- Where it works: between the die-cast lid and the rim of a motor's terminal box, which must keep out harmful dust and water jets to IP55.
- All sizes are centred on the box's opening.
- Box rim: flat, 78 x 75 mm outside with 6 mm corners; opening 72 x 69 mm, 3 mm less on each side at the cable entries. At each corner a round boss of 3.8 mm radius stands round a lid screw.
- Lid: a recess for the gasket, 76.4 x 73.4 mm at its mouth, 5.2 mm corners, 1.2 mm deep, narrowing by 0.08 mm a side toward its floor. The lid's edge round the recess closes metal to metal on the rim.
- Screws: four M4 on 68 x 65 mm, in clearance holes through which water can run down. The lid's holes are cored with a draft and are 5.33 mm wide at the recess's floor.
- Water-based coolant and oil mist, motor warmth.
- The lid comes off for wiring and for a change of voltage, so the seal must work again after that.
- 10,000 a year.

Metal stops the lid at 1.2 mm over the rubber, so I choose the thickness for the squeeze: 1.5 mm gives 0.3 / 1.5 = 20%. The stop also keeps a hard-driven screw from crushing the gasket, which can then seal again after the lid has been off. NBR suits coolant and oil.

The outside is 76.2 x 73.2 mm. It drops into the recess with 0.1 mm a side at the mouth and still fits the slightly narrower floor. A larger sheet could be caught under the lid's metal edge and hold the lid open.

The inside follows the 72 x 69 mm opening and leaves a band 2.1 mm wide along the sides. At the corners it swings round the screws on a 5 mm radius. Each 4.2 mm screw hole therefore has 2.9 mm of rubber on its inner side. The lid presses it only from the edge of its own 5.33 mm hole, and the boss backs it out to 3.8 mm from the screw's centre, so 3.8 - 5.33 / 2 = 1.1 mm is squeezed between the two, and water that runs down a screw does not reach the terminals.

It is cut flat from sheet with a steel-rule die.

The part in build123d (millimetres):

```python
"""Lid gasket."""

from build123d import *

WALL = 3
BOX_W = 78
BOX_H = 75
BOX_R = 6
LID_INSET = 5
LID_LAND = 0.8
LID_SCREWS = (BOX_W - 2 * LID_INSET, BOX_H - 2 * LID_INSET, 2, 2)
ENTRY_UP = 19
ENTRY_M = 20
ENTRY_WALL = 6
BOX_GASKET_T = 1.5


def box_mouth(corner, pads=False):
    """The inside of the terminal box, less the bosses of the lid's screws and the pads for the glands' threads."""
    with BuildSketch() as mouth:
        Rectangle(BOX_W - 2 * WALL, BOX_H - 2 * WALL)
        with GridLocations(*LID_SCREWS):
            Circle(corner, mode=Mode.SUBTRACT)
        if pads:
            with Locations((0, ENTRY_UP - ENTRY_M / 2 - 2)), GridLocations(BOX_W, 0, 2, 1):
                Rectangle(2 * ENTRY_WALL, BOX_H, align=(Align.CENTER, Align.MIN), mode=Mode.SUBTRACT)
        offset(amount=-2)
        offset(amount=2)
    return mouth.sketch


with BuildPart() as gasket:
    with BuildSketch():
        RectangleRounded(BOX_W, BOX_H, BOX_R)
        offset(amount=-LID_LAND - 0.1)
        add(box_mouth(LID_INSET), mode=Mode.SUBTRACT)
        with GridLocations(*LID_SCREWS):
            Circle(4 / 2 + 0.1, mode=Mode.SUBTRACT)
    extrude(amount=BOX_GASKET_T)

result = gasket.part
```
